A floating brush head rests partly on two compression springs, and each spring needs a post that centres it and sets its height. The post stands on a 6.35 mm aluminium plate; call its top z = 0. The hole in the plate will be made to suit you, up to 6 mm.

At the middle setting the spring's foot is at z = 5 and the spring is 55 mm long. The head moves 15 mm up and down from there. Two springs are used, 8 and 7.4 mm outside, both with a 5.8 mm bore; the stronger pushes up to 50 N. A fitter must be able to move the foot 3 mm up or down from below with a hand tool. A wall stands 4.1 mm from the post's axis above the plate, and nothing may reach below z = -14. It gets wet. Quantity: 2,000 a year.

Height that is set from below suggests a screw. The post is turned from 303 stainless bar with an M5 thread through the plate and a 2.5 mm hexagon socket in its lower end. Up to the collar this shank is 12.35 mm long: the plate's 6.35 plus 3 each way. At the lowest setting the end is at z = -12.35, inside the limit. A plain thread could turn while the brush shakes, and the height would drift, so the thread carries a nylon locking patch. A short one would leave the plate at one end of the adjustment. This one runs from 1.5 mm above the lower end, which stays bare to start the thread, up to the relief: 9.35 mm, of which at least 4.85 mm is in the plate at every setting. The key turns the post against the patch's drag. The patch wears each time the height is set, so a post that has come to turn freely is replaced.

The spring stands on a 7.6 mm collar, which clears the wall by 0.3 mm. Above it a 4.9 mm pin guides the coils with 0.9 mm of play, so one post suits both springs.

The pin ends 33 mm above the collar. At the bottom of travel the spring is 40 mm long, or 37 with the post screwed right up, so the head never lands on the pin. A relief under the collar lets the thread run out, and the collar can then sit flat on the plate.

The model, in build123d:

```python
"""Spring post."""

import math
from build123d import *

THICK = 6.35
EASE = 0.5  # lead-in chamfer of turned pieces
POST_SET = 3  # up or down; a nylon patch on the thread, from 1.5 above its lower end to the relief, holds the setting
POST_KEY = (2.5, 3)
POST_STEPS = [(5, -THICK - POST_SET, POST_SET), (7.6, POST_SET, POST_SET + 2), (4.9, POST_SET + 2, 38)]  # diameter, from, to: heights from the plate's top, at the middle setting
POST_RELIEF = (3.8, POST_SET - 1.5, POST_SET)


def oblong(u0, u1, v0, v1, r=0):
    return [(u0, v0, r), (u1, v0, r), (u1, v1, r), (u0, v1, r)]


def corners(points):
    """Each corner of an outline: its place, its radius, and the directions in and out."""
    spots = [Vector(p[0], p[1]) for p in points]
    for k, p in enumerate(points):
        yield spots[k], p[2] if len(p) > 2 else 0, (spots[k] - spots[k - 1]).normalized(), (spots[(k + 1) % len(spots)] - spots[k]).normalized()


def inset(points, by):
    """An anticlockwise outline, moved inward."""
    moved = []
    for p, r, a, b in corners(points):
        q = p + Vector(-a.Y - b.Y, a.X + b.X) * (by / (1 + a.dot(b)))
        moved.append((q.X, q.Y, r and max(r - math.copysign(1, a.cross(b).Z) * by, 0.5)))
    return moved


def outline(points):
    """The closed wire through the corners, rounded by their radii."""
    bends = []
    for p, r, a, b in corners(points):
        half = math.acos(max(-1, min(1, a.dot(b)))) / 2
        reach = r * math.tan(half)
        bends.append((p - a * reach, p + (b - a).normalized() * (r / math.cos(half) - r), p + b * reach) if r else (p, p, p))
    edges = []
    for (start, middle, end), following in zip(bends, bends[1:] + bends[:1]):
        if start != end:
            edges.append(Edge.make_three_point_arc(start, middle, end))
        edges.append(Edge.make_line(end, following[0]))
    return Wire(edges)


def level(z):
    return Plane.XY.offset(z)


def lofted(*sections, ruled=True):
    """A solid through sections, each a plane and an outline."""
    return Solid.make_loft([outline(points).moved(plane.location) for plane, points in sections], ruled)


def prism(points, start, end, draft=0):
    """An outline drawn from one plane to a parallel one; with draft it narrows on the way."""
    way = end.origin - start.origin
    if draft:
        return lofted((start, points), (end, inset(points, way.length * math.tan(math.radians(draft)))))
    return Solid.extrude(Face(start * outline(points)), way)


def turned(profile):
    """The solid of a half section (radius, z) about z."""
    return Solid.revolve(Face(Plane.XZ * outline(profile)), 360, Axis.Z)


def contour(steps, inside=False, square=None):
    """The line (radius, z) along steps (d, from, to), with a lead-in chamfer on each edge that stands out, but for one that stays square."""
    sign, line = -1 if inside else 1, []
    for k, (d, z0, z1) in enumerate(steps):
        for z, other, way in ((z0, k - 1, 1), (z1, k + 1, -1)):
            rise = sign * (d - steps[other][0]) / 2 if 0 <= other < len(steps) else 9
            line += [(d / 2 - sign * EASE, z), (d / 2, z + way * EASE)][::way] if rise > 2 * EASE and z1 - z0 > 2 * EASE and z != square else [(d / 2, z)]
    return line


def about_axis(line):
    """The solid inside a line (radius, z)."""
    return turned([(0, line[0][1]), *line, (0, line[-1][1])])


def ring(bore, d, z0, z1):
    return turned(oblong(bore / 2, d / 2, z0, z1))


def polar(d, count, start=0):
    return [(d / 2 * math.cos(a), d / 2 * math.sin(a)) for a in (math.radians(start + k * 360 / count) for k in range(count))]


def key_socket(low, key, deep):
    """A hexagon that is broached into a drilled hole, from the end at this height."""
    return turned([(0, low), (key / 2, low), (key / 2, low + deep + 1), (0, low + deep + 1 + 0.3 * key)]) + hexagon(key + 0.06, low, low + deep)


POST_LINE = contour(POST_STEPS, square=POST_STEPS[1][2])


def hexagon(flats, z0, z1):
    return prism(polar(flats / math.cos(math.pi / 6), 6), level(z0), level(z1))


with BuildPart() as post:
    add(about_axis(POST_LINE))
    add(ring(POST_RELIEF[0], POST_STEPS[1][0], *POST_RELIEF[1:]), mode=Mode.SUBTRACT)
    add(key_socket(POST_STEPS[0][1], *POST_KEY), mode=Mode.SUBTRACT)

result = post.part
```
